- Pivot for a sprung arm that presses a drive wheel on a rim. The arm swings less than 2°, thousands of times, following the rim's run-out.
- Datum: top of the steel plate that the pivot stands on.
- Arm: 4 mm plate with a welded steel boss, bore 14 mm, 30 mm long; the boss's lower face is flush with the arm, 2 mm above the datum.
- An M8 bolt comes up through the plate. On top are a washer, 16 mm outside, and a locknut; the bolt is fully tightened, and the arm must still swing.
- Load: 450 N sideways, and 6.6 N m that tilts the arm.
- Damp, seldom greased.
- One needed yearly.

Small swings under load and little grease suit bronze on steel. The side load is only 450 / (14 × 30) = 1.1 MPa, and the tilt adds at most 6 × 6,600 / (14 × 30²) = 3.1 MPa at the ends, so a plain bush outlasts any need, where a ball bearing would rock on the same few spots.

The piece is a flanged sleeve, with journal and foot turned in one chucking so that they are square. The journal is 13.95 mm, 0.05 mm under the boss's bore.

The bolt must clamp the bush and not the arm. So the bush is 32.2 mm long: 2 mm of foot, 30 mm of boss and 0.2 mm of play under the washer. The foot is 26 mm across, wider than the 14 mm journal, and gives the arm a broad face to slide on and to lean against when it is tilted. The bore is 8.1 mm, close on the bolt, which keeps the pivot in place.

The part in build123d (millimetres):

```python
"""Arm pivot."""

from build123d import *

LEAD_IN = 0.5
ARM_T = 4
ARM_LIFT = 6
BOSS_BORE = 14
BOSS_L = 30
ARM_PIVOT_FOOT_D = 26
ARM_PIVOT_BORE = 8.1
ARM_PIVOT_FOOT = ARM_LIFT - ARM_T
ARM_PIVOT_L = ARM_PIVOT_FOOT + BOSS_L + 0.2


def section(*corners):
    """Half the section of a round piece: (diameter, z) or (diameter, z, chamfer) at each corner."""
    with BuildSketch(Plane.XZ) as half:
        Polygon(*[(c[0] / 2, c[1]) for c in corners], align=None)
        for c in corners:
            if len(c) > 2:
                chamfer(half.vertices().sort_by_distance((c[0] / 2, c[1], 0))[0], c[2])
    return half.sketch


journal = BOSS_BORE - 0.05
with BuildPart() as pivot:
    revolve(section((ARM_PIVOT_BORE, 0), (ARM_PIVOT_FOOT_D, 0, LEAD_IN), (ARM_PIVOT_FOOT_D, ARM_PIVOT_FOOT), (journal, ARM_PIVOT_FOOT), (journal, ARM_PIVOT_L, LEAD_IN),
                    (ARM_PIVOT_BORE, ARM_PIVOT_L)), Axis.Z)

result = pivot.part
```
